Between two neighbouring scissors of a lift, the lower rollers of both run on this part.

Requirements, from its centreline and from the inner face of the base's front tube:
- It fills the 1,770 mm between that tube and a 10 mm hinge plate; its top is level with the plate's.
- Rollers of 70 mm diameter, with 36 mm of tread, run centred at ±69 mm, from 44 to 669 mm. Each carries up to 8.5 kN.
- Guide strips 20 mm wide are welded on at ±37 mm.
- Landing blocks, 20 mm thick and centred at ±101 mm, are welded on from 1,363 to 1,483 mm. Each takes up to 16 kN downward.
- One M12 floor anchor with a 24 mm washer holds the base's front here, clear of the strips.
- Concrete floor, board dust.
- 60 a year, two per lift.

The concrete carries the load, so the track is a flat plate that bends little. It is S235, 1,770 x 280 x 10 mm, laser-cut and welded to the base.

The width comes from the landing blocks: their outer faces stand 111 mm from the middle, and 29 mm remain outside them for welding and to spread 16 kN into the floor. One plate for both units' rollers saves a joint between them.

The 14 mm anchor hole lies on the centreline, 50 mm from the front end. The strips leave a 54 mm gap there, wide enough for the washer.

At 8.5 kN the roller's contact pressure is about 0.418 x √(8,500 x 210,000 / (35 x 36)) = 500 MPa. S235 may then take a faint running mark. That is accepted on a slow lift, where evenly shared loads stay well below this.

CAD program (FreeCAD, mm):

```python
"""Mid track. The origin is the middle of its underside; x runs along the centreline, and the end at the base's front tube is x = -885."""

import FreeCAD as App
import Part
from FreeCAD import Vector

CLEAR = {3: 3.4, 4: 4.5, 5: 5.5, 6: 6.6, 8: 9, 12: 14}
BASE_W = 2050
TUBE_W = 40
TRACK_T = 10
MID_TRACK_W = 280
PIVOT_PLATE_W = 200


def pierce(shape, points, d):
    """Round holes through the track."""
    holes = [Part.makeCylinder(d / 2, TRACK_T + 2, Vector(x, y, -1)) for x, y in points]
    return shape.cut(holes)


TRACK_L = BASE_W - 2 * TUBE_W - PIVOT_PLATE_W
TRACK_ANCHOR = 50 - TRACK_L / 2


def make_mid_track():
    track = Part.makeBox(TRACK_L, MID_TRACK_W, TRACK_T, Vector(-TRACK_L / 2, -MID_TRACK_W / 2, 0))
    return pierce(track, [(TRACK_ANCHOR, 0)], CLEAR[12])  # M12 floor anchor


result = make_mid_track()
Part.show(result)
```
